- This shaft tilts a 3.8 kg camera that hangs out to one side of its bearings.
- Datum: the outer face of the outer bearing, inward positive.
- Bearings 20 x 32 x 7: at 0 to 7 mm and 26 to 33 mm, with a loose sleeve between their inner rings.
- Aluminium hub: from 0 to -16.5 mm, bore 20, with a recess 24.4 mm wide and 3 mm deep in its outer end. Nothing may stand out of it, as a flat arm lies across.
- Worm wheel: bore 16, at 33 to 51 mm. Then a 1 mm flag with a 2.8 mm tongue, and an M16 x 1 nut 5 mm thick that clamps the whole row.
- Hub and wheel each have a keyway for a 3 x 10 key.
- Load: 37 N at 76 mm outside the datum, and up to 6 N·m of torque.
- Bearings and wheel are fitted from the inner end. Yearly need: 2,000.

One nut clamps the whole row, so the shaft needs something to pull against at the other end. That is a 24 mm head, 2.5 mm thick, sunk 0.5 mm deep in the hub's recess, clear of the arm.

From there the fitted diameters step down: 20.03 mm pressed into the hub, 20.01 mm for the bearings, 16 mm for the wheel, then the M16 x 1 thread. Everything else goes on from the inner end: hub and bearings are pressed on, while sleeve, wheel and flag slide.

C45 steel is turned from bar, key seats are milled, and the fitted seats are ground. Stress is low: the load bends the 20 mm section with 37 x 79.5 = 2.9 N·m, about 4 MPa, and 6 N·m twists the 16 mm section with 7.5 MPa. The key seats work harder: 750 N on 1.8 x 7 mm is 60 MPa at the wheel, which the steel takes easily. A third seat runs out through the thread for the flag's tongue. A centre hole supports the inner end while it is turned.

The model, in CadQuery:

```python
"""Tilt shaft. Z points inward and starts at the wheel's middle, so the brief's datum is z = -42."""

import math
import cadquery as cq

LEAD_IN = 0.4
BOSS_Y = 24
WORM_H = 20
HUB_H = 9
FLAG_T = 1
KEY = (3, 10)
KEY_DEPTH = (1.8, 1.4)
NUT_PITCH = 1
NUT_H = 5
NUT_Z = HUB_H + FLAG_T
SHAFT_TOP = NUT_Z + NUT_H
TILT_BEARING = (20, 32, 7)
TILT_WHEEL_BORE = 16
SHAFT_HEAD, PRESS, SLIP = (24, 2.5), 0.03, 0.02
BEARING_FIT = 0.01  # inner rings are so much tight (k5, with C3 clearance)
TILT_JOURNAL = TILT_BEARING[0] + BEARING_FIT
HUB_Y = (46, 62.5)
TILT_WHEEL_Y = BOSS_Y - WORM_H
X = (1, 0, 0)
Z = (0, 0, 1)


def tan(degrees):
    return math.tan(math.radians(degrees))


def turned(profile):
    """A solid of revolution about Z from (diameter, z) corners."""
    return (
        cq.Workplane("XZ")
        .polyline([(d / 2, z) for d, z in profile])
        .close()
        .revolve(360, (0, 0, 0), (0, 1, 0))
    )


def shaft_top(seat, wheel_bore):
    """Corners of a shaft from its near bearing seat to its threaded end."""
    step, relief, end, run_out = -HUB_H - 0.5, wheel_bore - 1.4 * NUT_PITCH, NUT_Z - 0.3, 2 * NUT_PITCH
    return [(seat, step - LEAD_IN), (seat - 2 * LEAD_IN, step), (wheel_bore - SLIP, step), (wheel_bore - SLIP, end - run_out), (relief, end - run_out),
            (relief, end), (wheel_bore, end), (wheel_bore, SHAFT_TOP - 0.7 * NUT_PITCH), (relief, SHAFT_TOP)]


def centre_hole(z, depth):
    return [(2 * depth * tan(30), z), (0, z - depth)]


SHAFT_CENTRE = 2.5
KEY_SEAT_L, KEY_SEAT_W = KEY[1] + 0.2, KEY[0] - 0.02  # P9
TONGUE_SEAT_Z = HUB_H - 2 + KEY_SEAT_L / 2  # a third seat runs out through the thread and takes the flag's tongue


def key_seat(shaft_d, z):
    plane = cq.Plane(origin=(shaft_d / 2 - KEY_DEPTH[0], 0, z), xDir=Z, normal=X)
    return cq.Workplane(plane).slot2D(KEY_SEAT_L, KEY_SEAT_W).extrude(KEY[0])


HUB_Z = [TILT_WHEEL_Y - y for y in HUB_Y]
HUB_KEY_Z = (HUB_Z[0] + HUB_Z[1] + SHAFT_HEAD[1] + 0.5) / 2
SHAFT_SEATS = [(TILT_BEARING[0], HUB_KEY_Z), (TILT_WHEEL_BORE, 0), (TILT_WHEEL_BORE, TONGUE_SEAT_Z)]


def shaft_profile():
    (head, t), seat = SHAFT_HEAD, TILT_BEARING[0]
    end = HUB_Z[1] + 0.5
    return [(head - 0.8, end), (head, end + LEAD_IN), (head, end + t), (seat + PRESS, end + t), (seat + PRESS, HUB_Z[0] - 1.5), (TILT_JOURNAL, HUB_Z[0] - 1),
            *shaft_top(TILT_JOURNAL, TILT_WHEEL_BORE)]


profile = shaft_profile()
shaft = turned([(0, profile[0][1]), *profile, *centre_hole(SHAFT_TOP, SHAFT_CENTRE)])
for seat in SHAFT_SEATS:
    shaft = shaft.cut(key_seat(*seat))

result = shaft
```
